Please design the front side of a stand that carries a take-out robot's long beam above a moulding machine.

Use x along the beam and z up from the underside of the foot. The foot's top is at z = 20 and offers x = 245 to 565. A seat plate, 19.5 mm thick, lies against your inner face from x = 426 to 974. Its finished top is at z = 331, and nothing may rise above it. Beyond x = 419 and 981 the beam's underside is at z = 330.5. Two closing plates will follow your two end edges.

M12 screw heads, 18 mm across, sit on the foot with their centres 22 mm outside your inner face.

At the foot, this side takes 0.8 kN m in its own plane and 3.3 kN downward. The air carries oil mist. We need 200 a year.

The plate has to join a short foot to a seat that lies well to one side. I make it a leaning four-sided plate: 288 mm long on the foot, from x = 268 to 556, and 608 mm long at the top, from 412 to 1,020. The lean puts steel beside the whole length of the seat.

It is 8 mm S235, laser-cut and painted after welding. Bending at the foot is 800,000/(8 × 288²/6) = 7 MPa, and the downward load adds 1.4 MPa. Strength is therefore ample, and 8 mm leaves 5 mm beside the screw heads.

Along the seat the top edge drops to z = 323. This leaves a ledge for a 5 mm fillet weld that ends at 328, below the finished seat. Outside the seat the edge returns to 330, so it clears the beam by 0.5 mm. No bend or drilled hole is needed.

The model, in build123d:

```python
"""Pedestal front."""

import math
from build123d import *

PX, NX, PY, NY, PZ, NZ = (Vector(v) for v in ((1, 0, 0), (-1, 0, 0), (0, 1, 0), (0, -1, 0), (0, 0, 1), (0, 0, -1)))
FOOT_T = 20
PEDESTAL_Y, PEDESTAL_T, PEDESTAL_TOP = (25, 155), 8, 330
PEDESTAL_LOW, PEDESTAL_HIGH = (268, 556), (412, 1020)
SEAT_X = (426, 974)
WELD_LAND = 7


def outline(corners):
    """A sketch through corners (u, v) or (u, v, radius)."""
    rounds = []
    for before, corner, after in zip(corners[-1:] + corners[:-1], corners, corners[1:] + corners[:1]):
        p, radius = Vector(*corner[:2]), corner[2] if len(corner) > 2 else 0
        if radius:
            a, b = (Vector(*before[:2]) - p).normalized(), (Vector(*after[:2]) - p).normalized()
            half = math.radians(a.get_angle(b)) / 2
            rounds.append((p + a * radius / math.tan(half), p + (a + b).normalized() * radius * (1 / math.sin(half) - 1), p + b * radius / math.tan(half)))
        else:
            rounds.append((p,))
    edges = [Edge.make_three_point_arc(*r) for r in rounds if len(r) == 3]
    edges += [Edge.make_line(a[-1], b[0]) for a, b in zip(rounds, rounds[1:] + rounds[:1]) if (a[-1] - b[0]).length > 1e-5]
    face = Face(Wire(edges))
    return face if face.normal_at().Z > 0 else -face


def slab(axis, start, end, *outlines, mode=Mode.ADD):
    """Extrudes outlines along an axis: they lie in (y, z) for x, in (x, z) for y, and in (x, y) for z."""
    plane, way = {"x": (Plane.YZ.offset(start), PX), "y": (Plane.XZ.offset(-start), PY), "z": (Plane.XY.offset(start), PZ)}[axis]
    extrude([plane * outline(corners) for corners in outlines], amount=abs(end - start), dir=way if end > start else -way, mode=mode)


WELD_RELIEF = [(SEAT_X[1] + WELD_LAND, PEDESTAL_TOP), (SEAT_X[1], PEDESTAL_TOP - WELD_LAND), (SEAT_X[0], PEDESTAL_TOP - WELD_LAND), (SEAT_X[0] - WELD_LAND, PEDESTAL_TOP)]
PEDESTAL_SIDE = [(PEDESTAL_LOW[0], FOOT_T), (PEDESTAL_LOW[1], FOOT_T), (PEDESTAL_HIGH[1], PEDESTAL_TOP), *WELD_RELIEF, (PEDESTAL_HIGH[0], PEDESTAL_TOP)]

with BuildPart() as p:
    slab("y", PEDESTAL_Y[0], PEDESTAL_Y[0] + PEDESTAL_T, PEDESTAL_SIDE)

result = p.part
```
